Mains and control gear for an outdoor cabinet is wired on a bench and then slid in as one unit. This part carries it.

- Fixes to M4 threads in the cabinet floor at (±245, ±150) mm from its centre, with screws driven from above.
- Carries a 410 mm DIN rail (M4 at its middle and 180 mm to each side), with units 86 mm deep on it.
- Carries a charger of 124 x 225 mm with M4 holes at 140 x 150 mm.
- Carries a circuit board of 180 x 110 mm, with M3 holes at 170 x 100 mm and midway along both long sides.
- The gear weighs about 3.3 kg.
- The floor can be wet: keep the gear at least 25 mm above it.
- Enters through a front opening 740 mm wide and 269 mm high.
- Needs an M5 earth stud. 20 a year.

A hat section lifts the gear and gives the sheet its stiffness at once. I fold it from 1.5 mm galvanised steel, which needs no paint. The deck stands 30 mm above the floor, and four bends of 1.5 mm inside radius form it, feet first.

The feet bring the width to 515.5 mm, so the screws at ±245 mm stand outside the raised part, where a driver reaches them from above. The length is 420 mm. That takes the DIN rail across the front, with charger and board side by side behind it.

Every device is fixed from the top, because nobody can hold a nut once the tray is in. So the deck has 5.4 mm holes for clinched M4 nuts, three under the rail and four under the charger. Six 4.2 mm holes take clinched standoffs for the board, the middle pair holding it where plugs are pushed in. A 5 mm hole takes the earth stud.

CAD program (build123d, mm):

```python
"""Electrical tray. x and y start at the centre of the cabinet floor, with the front toward -y; z is the height above the ground, and the feet stand on the floor at z = 82."""

import math
from build123d import *

CLEAR = {3: 3.4, 4: 4.5, 5: 5.5, 6: 6.6}  # clearance holes
CLINCH_HOLE = {3: 4.2, 4: 5.4, 5: 6.4}
CASTOR_H, SHEET = 80, 2
FLOOR_Z = CASTOR_H + SHEET
STUD_D = 5
TRAY_W, TRAY_D, TRAY_Z, TRAY_T, TRAY_FOOT = 460, 420, 112, 1.5, 27
TRAY_SCREWS = [(x, y) for x in (-245, 245) for y in (-150, 150)]
TRAY_STUD_AT = (-210, -150)
DIN_X = 15
DIN_Y = -140
DIN_SCREW_X = (-180, 0, 180)
CHARGER_AT = (-135, 80)
CHARGER_PITCH = (140, 150)
CONTROL_AT = (100, 80)
CONTROL_PITCH = (170, 100)


def turned(point, angle):
    c, s = math.cos(math.radians(angle)), math.sin(math.radians(angle))
    return point[0] * c - point[1] * s, point[0] * s + point[1] * c


def ring(radius, count, start=0):
    return [turned((radius, 0), start + 360 / count * k) for k in range(count)]


def square(x, y=None):
    return [(i * x / 2, j * (y or x) / 2) for i in (-1, 1) for j in (-1, 1)]


def shifted(points, by):
    return [(x + by[0], y + by[1]) for x, y in points]


CONTROL_HOLES = [*square(*CONTROL_PITCH), *ring(CONTROL_PITCH[1] / 2, 2, 90)]

x, low, high = (TRAY_W + TRAY_T) / 2, FLOOR_Z + TRAY_T / 2, TRAY_Z - TRAY_T / 2
with BuildPart() as tray:
    with BuildSketch(Plane.XZ):
        with BuildLine():
            FilletPolyline((-x - TRAY_FOOT, low), (-x, low), (-x, high), (x, high), (x, low), (x + TRAY_FOOT, low), radius=1.5 * TRAY_T)
        trace(line_width=TRAY_T)
    extrude(amount=TRAY_D / 2, both=True)
    for points, d in ((TRAY_SCREWS, CLEAR[4]), ([(DIN_X + x, DIN_Y) for x in DIN_SCREW_X] + shifted(square(*CHARGER_PITCH), CHARGER_AT), CLINCH_HOLE[4]),
                      (shifted(CONTROL_HOLES, CONTROL_AT), CLINCH_HOLE[3]), ([TRAY_STUD_AT], STUD_D)):
        with Locations(*[(*p, TRAY_Z) for p in points]):
            Hole(d / 2)

result = tray.part
```
